A small servo motor in a robot's elbow drives a toothed belt, and the belt is tightened by shifting the motor. This part holds the motor to the wall. Origin on the motor's axis; u runs along the belt, v up. The belt pulls toward −u.

- Motor: 60 mm square, 1.1 kg, pilot 50 mm across and 2.5 high, four M4 threads on a circle of 70 mm.
- Wall: milled flat, with an opening from u = −81 to 31 and v = −30 to 30, through which the shaft reaches the belt.
- Wall threads: M4 at (−20, 37) and (14, 37).
- A deck lies 34 mm below the axis.
- Travel for tightening: at least 3 mm along u.
- Belt pull on the shaft: up to 160 N.
- Dry, closed box. Yearly need: 1,500.

A flat plate between motor and wall is enough. It is laser-cut from S235 and zinc plated. At 3 mm it is just thicker than the motor's 2.5 mm pilot, which sits in a hole of 50.3 mm and keeps the shaft in place.

The deck leaves no room for screws below the motor, so both fixing slots are above it, and the plate ends at v = −32, 2 mm clear of the deck. The slots are 8.5 × 4.5 mm and give an M4 screw 4 mm of travel along the belt.

Held on one side only, the plate tries to turn: 160 N × 37 mm = 5.9 N m, or 174 N at each screw over their 34 mm spacing. With 80 N of direct pull that makes about 190 N. An M4 screw clamped with 4 kN holds about 600 N by friction.

Four 4.5 mm holes take the motor's screws. Their heads lie inside the wall's opening, so the plate sits flat.

CAD program (build123d, mm):

```python
"""Motor plate 4."""

import math
from typing import NamedTuple
from build123d import *

UP, DOWN, FAR, NEAR, REAR, FRONT = map(Vector, ((0, 0, 1), (0, 0, -1), (0, 1, 0), (0, -1, 0), (1, 0, 0), (-1, 0, 0)))
ORIGIN = Vector(0, 0, 0)
PITCH = {3: 0.5, 4: 0.7, 5: 0.8, 6: 1, 8: 1.25, 10: 1.5, 12: 1.75, 16: 1.5, 20: 1.5, 25: 1.5, 40: 1.5}
CLEARANCE = {3: 3.4, 4: 4.5, 5: 5.5, 6: 6.6, 8: 9, 10: 11}
LEAD_IN = 0.5  # chamfer of seats, spigots and shaft ends
DRILL_POINT = 140
FINE_GROOVE = (2, 1.15)


class Motor(NamedTuple):
    """A servo motor's frame: shaft along +z from the flange face, plugs toward -y."""
    side: float
    corner: float
    flange: float
    pilot: float
    pilot_high: float
    circle: float
    screw: int
    lengths: tuple  # to the end of stator, brake and encoder
    rotor: float
    collar: tuple  # diameter, length
    shaft: tuple
    key: int
    end_screw: int


def plane(origin, way):
    return Plane(origin, x_dir=FAR if abs(way.X) > 0.9 else REAR, z_dir=way)


def ring(centre, way, circle, count, first=None):
    """Evenly spaced points; they straddle the plane's x unless the first one's angle is given."""
    first = 180 / count if first is None else first
    return [plane(centre, way).from_local_coords(Vector(circle / 2, 0).rotate(Axis.Z, first + 360 * k / count)) for k in range(count)]


MOTOR_60 = Motor(60, 80, 8, 50, 2.5, 70, 4, (55, 76, 95), 30, (14, 8), (11, 19), 4, 4)
MOTOR_40 = Motor(40, 54, 7, 30, 2.5, 46, 3, (58, 78, 96), 20, (11, 8), (8, 19), 2, 3)
PLATE_THICK, SLOT_TRAVEL = 3, 4
PLATE4 = ([(-32, -32, 4), (31, -32, 4), (31, 43, 8), (-32, 43, 4)], [(-20, 37), (14, 37)])  # outline and slots, round the motor's axis
PLATE5 = ([(-30, -41, 3), (5, -41, 3), (14, -31, 3), (31, -31, 5), (31, 31, 5), (14, 31, 3), (5, 41, 3), (-30, 41, 3)], [(x, s * 36) for x in (-21, -3) for s in (-1, 1)])
PLATE6 = ([(-21, -41, 4), (21, -41, 4), (21, 41, 4), (-21, 41, 4)], [(x, s * 36) for x in (-4, 12) for s in (-1, 1)])


def corners(points):
    """A polygon's corners (x, y, radius) as (start, middle, end) of their arcs; the three coincide where it is sharp."""
    out = []
    for before, here, after in zip([points[-1], *points], points, [*points[1:], points[0]]):
        p = Vector(*here[:2])
        u, v = (Vector(*before[:2]) - p).normalized(), (Vector(*after[:2]) - p).normalized()
        radius, half = here[2] if len(here) > 2 else 0, math.radians(u.get_angle(v)) / 2
        run = radius / math.tan(half)
        out.append((p + u * run, p + (u + v).normalized() * (radius / math.sin(half) - radius), p + v * run) if radius else (p, p, p))
    return out


def sketch(points, on=Plane.XY):
    """A face from corners (x, y) or (x, y, radius)."""
    arcs, edges = corners(points), []
    for (a, m, b), (c, _, _) in zip(arcs, [*arcs[1:], arcs[0]]):
        if (a - b).length > 1e-6:
            edges.append(Edge.make_three_point_arc(a, m, b))
        if (b - c).length > 1e-6:
            edges.append(Edge.make_line(b, c))
    return on * Face(Wire(edges))


def oblong(x0, x1, y0, y1, radius=0):
    return [(x0, y0, radius), (x1, y0, radius), (x1, y1, radius), (x0, y1, radius)]


def centred(wide, high, radius, x=0, y=0):
    return oblong(x - wide / 2, x + wide / 2, y - high / 2, y + high / 2, radius)


def spun(points, on=Plane.XY):
    """A profile (radius, z) turned about the plane's z."""
    return on * Solid.revolve(sketch(points, Plane.XZ), 360, Axis.Z)


def rod(d, z0, z1, on=Plane.XY, d1=None):
    return spun([(0, z0), (d / 2, z0), ((d1 or d) / 2, z1), (0, z1)], on)


def remove(*solids):
    add(list(solids), mode=Mode.SUBTRACT)


def hole_profile(h):
    r, point = h.d / 2, 1 / math.tan(math.radians(DRILL_POINT / 2))
    mouth = [(0, h.over), (r + LEAD_IN, h.over), (r + LEAD_IN, 0), (r, -LEAD_IN)] if h.kind in ("bored", "reamed") else [(0, h.over), (r, h.over)]
    if h.kind == "grooved":
        return oblong(r - FINE_GROOVE[0] / 2, r + FINE_GROOVE[0] / 2, -h.depth, 0)
    if h.kind in ("bored", "sunk"):
        floor = [(r, -h.depth), (0, -h.depth)]
    elif h.kind == "drilled":
        floor = [(r, -h.depth), (0, -h.depth - r * point)]
    else:
        core, deep = pilot_drill(h)
        floor = [(r, -h.depth), (core / 2, -h.depth), (core / 2, -deep), (0, -deep - core / 2 * point)]
    return list(dict.fromkeys(mouth + floor))


def pilot_drill(h):
    """The drill that goes before a tap or reamer, and its depth."""
    return (round(h.d - PITCH[h.d] + 0.01, 1), h.depth + 2 * PITCH[h.d]) if h.kind == "tapped" else (round(h.d - (0.2 if h.d < 13 else 0.5), 1), h.depth + 1)


def drill(*groups):
    for h in groups:
        cutter = spun(hole_profile(h))
        remove(*(plane(p, h.way) * cutter for p in h.at))


class Flat(NamedTuple):
    """A piece cut from sheet: its outline, its windows, and its round holes (x, y, diameter)."""
    thick: float
    outline: list
    windows: list
    holes: list


def cut_out(flat):
    extrude(sketch(flat.outline), flat.thick, dir=UP)
    for window in flat.windows:
        extrude(sketch(window), flat.thick, dir=UP, mode=Mode.SUBTRACT)
    if flat.holes:
        remove(*(rod(d, 0, flat.thick, plane(Vector(x, y), UP)) for x, y, d in flat.holes))


def sheet_piece(flat, *taps):
    with BuildPart() as part:
        cut_out(flat)
        drill(*taps)
    return part.part


def motor_plate(plate, motor):
    outline, slots = plate
    bolts = [(p.X, p.Y, CLEARANCE[motor.screw]) for p in ring(ORIGIN, UP, motor.circle, 4)]
    return Flat(PLATE_THICK, outline, [centred(CLEARANCE[4] + SLOT_TRAVEL, CLEARANCE[4], 2.2, x, y) for x, y in slots], [(0, 0, motor.pilot + 0.3), *bolts])


MOTOR_PLATES = {4: motor_plate(PLATE4, MOTOR_60), 5: motor_plate(PLATE5, MOTOR_60), 6: motor_plate(PLATE6, MOTOR_40)}

result = sheet_piece(MOTOR_PLATES[4])
```
